This post carries one cantilever arm of a spray gantry and serves as its control panel. It stands on a steel plate 120 mm above the floor. The arm is a 120 x 50 mm steel tube with 6 mm walls, its top at 1,100 mm; it starts at the post's front face and runs rearward. At worst the arm brings 450 N and a moment of 250 N m.

A conveyor bed begins 113 mm behind the post's front face. Three 22 mm push buttons with 50 mm guard rings face the operator, and an emergency stop of the same mounting size faces outward. All are held by nuts from inside, where seven cables also run from the base into the arm. Fitters must reach the nuts and wiring later. Paint mist is constant. Quantity: 100 a year.

A hollow section gives stiffness and a cable way in one piece. I take 120 x 80 x 6 mm in S235: 120 mm matches the arm, so the sides run flush, and 80 mm leaves 33 mm to the conveyor.

The top is sawn on a slope, from 1,100 mm at the front to 1,050 mm at the back. The arm gets the matching cut, so the joint is welded all round and stays open inside for the cables.

The buttons sit at 1,048, 993 and 938 mm, a pitch of 55 mm that leaves 5 mm between guards. The emergency stop is on the outer side at 890 mm. All four holes are 22.5 mm. A 70 x 110 mm hand hole in the back, centred at 975 mm, reaches every nut; four M4 threads in the 6 mm wall hold its cover. This is the weakest section: 250,000 N mm / 29,600 mm³ = 8 MPa, so the hole does no harm. All holes are cut and tapped before welding, because the arm then lies only 14 mm above the axes of the cover's upper threads and leaves no room for a drill's chuck. The post is coated after welding, with the threads plugged.

The part in FreeCAD (millimetres):

```python
"""Left column."""

import FreeCAD as App
import Part
from FreeCAD import Vector

SIDES = (-1, 1)
UP = Vector(0, 0, 1)
LEFT = Vector(-1, 0, 0)
RIGHT = Vector(1, 0, 0)
FRONT = Vector(0, -1, 0)
BACK = Vector(0, 1, 0)
BASE_H = 120
COLUMN_W = 120
COLUMN_D = 80
ARM_H = 50
TOP = 1100
TUBE_WALL = 6
TUBE_R = 9  # the corner of EN 10210 hollow sections
HATCH = (70, 110)
HATCH_SCREWS = (84, 122)
HATCH_Z = 975
BUTTON_Z = (1048, 993, 938)
BUTTON_HOLE, STOP_Z = 22.5, 890  # IEC 60947-5-1 mounting hole; the emergency stop on the left column's outer side


def drill(part, *patterns):
    """Cuts patterns of holes into the part being built."""
    holes = [Part.makeCylinder(d / 2, depth, spot, -out) for d, out, spots, depth in patterns for spot in spots]
    return part.cut(holes)


def corners(sizes, middle=(0, 0)):
    return [(middle[0] + a * sizes[0] / 2, middle[1] + b * sizes[1] / 2) for a in SIDES for b in SIDES]


def rounded(block, along, r):
    """Rounds the straight edges of a block that run along a direction."""
    edges = [e for e in block.Edges if e.tangentAt(e.FirstParameter).cross(along).Length < 1e-6]
    return block.makeFillet(r, edges)


def hand_hole(middle):
    corner = Vector(-HATCH[0] / 2, COLUMN_D - TUBE_WALL, middle - HATCH[1] / 2)
    return rounded(Part.makeBox(HATCH[0], TUBE_WALL, HATCH[1], corner), BACK, 12)


MITRE = [(0, TOP), (COLUMN_D, TOP - ARM_H)]
COLUMN_HATCH_HOLES = (4, BACK, [Vector(x, COLUMN_D, z) for x, z in corners(HATCH_SCREWS, (0, HATCH_Z))], TUBE_WALL)
COLUMN_HOLES = [(BUTTON_HOLE, FRONT, [Vector(0, 0, z) for z in BUTTON_Z], TUBE_WALL),
                (BUTTON_HOLE, LEFT, [Vector(-COLUMN_W / 2, COLUMN_D / 2, STOP_Z)], TUBE_WALL),
                COLUMN_HATCH_HOLES]

# the side view (y, z) with its mitred top, extruded along x
side_view = [(0, BASE_H), *MITRE, (COLUMN_D, BASE_H), (0, BASE_H)]
profile = Part.Face(Part.makePolygon([Vector(-COLUMN_W / 2, y, z) for y, z in side_view]))
outside = rounded(profile.extrude(RIGHT * COLUMN_W), UP, TUBE_R)

inside = Part.makeBox(COLUMN_W - 2 * TUBE_WALL, COLUMN_D - 2 * TUBE_WALL, TOP - BASE_H,
                      Vector(-COLUMN_W / 2 + TUBE_WALL, TUBE_WALL, BASE_H))
inside = rounded(inside, UP, TUBE_R - TUBE_WALL)

part = outside.cut(inside)
part = part.cut(hand_hole(HATCH_Z))
part = drill(part, *COLUMN_HOLES)

result = part.removeSplitter()
Part.show(result)
```
